Fifty a year of the shaft on which a powered lid turns. All positions are from the machine's middle, and the layout is the same left and right.

Two fixed side walls stand from 100 to 120 mm. Each has a plastic bush of 16 mm bore, from 99 to 116 mm. Between them lies the lid's hinge block, of PP, 98.2 mm to each side, also bored 16 mm. It carries an M5 set screw at 55 mm to each side, coming from behind, whose tip stops 6 mm from the axis. The shaft must turn with the block, in the bushes, through 72°.

It goes in last, from one side, through both walls and the block, and may not stick out of the walls. The worst load is 1,950 N across the shaft, brought in along the block and shared by the bushes. Corrosive drips (photoresist, IPA, TMAH and dilute HF) run over the hinge, and there is no lubrication.

The load decides the check: each bush carries 975 N, 107.5 mm from the middle. If the block spreads the load evenly, the moment in the middle is 975 × (107.5 − 49.1) = 57,000 N mm. Over a section modulus of 398 mm³ that is 143 MPa, below the 205 MPa yield of soft 316. This steel stands photoresist, IPA and TMAH, but dilute HF attacks it. Drips of HF must be rinsed off at once, and the shaft drawn out and looked at once a year. Before that, the lid is shut and its air cylinder vented: without the shaft an open lid would fall, and trapped air would push a shut one up at the hinge. A pitted one is replaced, for its surface would wear the bushes; the stress reaches yield only when the shaft is down to 14.2 mm.

The shaft is bright bar, faced, chamfered and ground to 15.94 mm. That leaves 0.06 mm in the bushes, and a smooth surface for running dry.

It is 238 mm long, so each end lies 1 mm inside its wall. Chamfers of 1 mm lead it through the bores.

Two flats, 12 mm long and 6 mm from the axis, lie at 55 mm on each side. The set screws seat on them, so the shaft turns with the lid and can't wander sideways. Burrs from the screws stay below the round surface, and the shaft can be drawn out again.

The model, in FreeCAD:

```python
"""Hinge shaft, drawn upright: z runs along it, to left and right in the machine, from the machine's middle; the flats face +y, the rear."""

import FreeCAD as App
import Part
from FreeCAD import Vector

SLIP = 0.04
HINGE_D = 16
HINGE_FLAT = 2
HINGE_FLAT_W = 12
CHEEK_IN = 100
CHEEK_T = 20
CHEEK_OUT = CHEEK_IN + CHEEK_T
HINGE_SET_X = 55


def block(xs, ys, zs):
    return Part.makeBox(xs[1] - xs[0], ys[1] - ys[0], zs[1] - zs[0], Vector(xs[0], ys[0], zs[0]))


length = 2 * CHEEK_OUT - 2
shaft = Part.makeCylinder((HINGE_D - 1.5 * SLIP) / 2, length, Vector(0, 0, -length / 2))
shaft = shaft.makeChamfer(1, [e for e in shaft.Edges if isinstance(e.Curve, Part.Circle)])
for z in (-HINGE_SET_X, HINGE_SET_X):
    shaft = shaft.cut(block((-HINGE_D, HINGE_D), (HINGE_D / 2 - HINGE_FLAT, HINGE_D), (z - HINGE_FLAT_W / 2, z + HINGE_FLAT_W / 2)))  # flats for the set screws

result = shaft
Part.show(result)
```
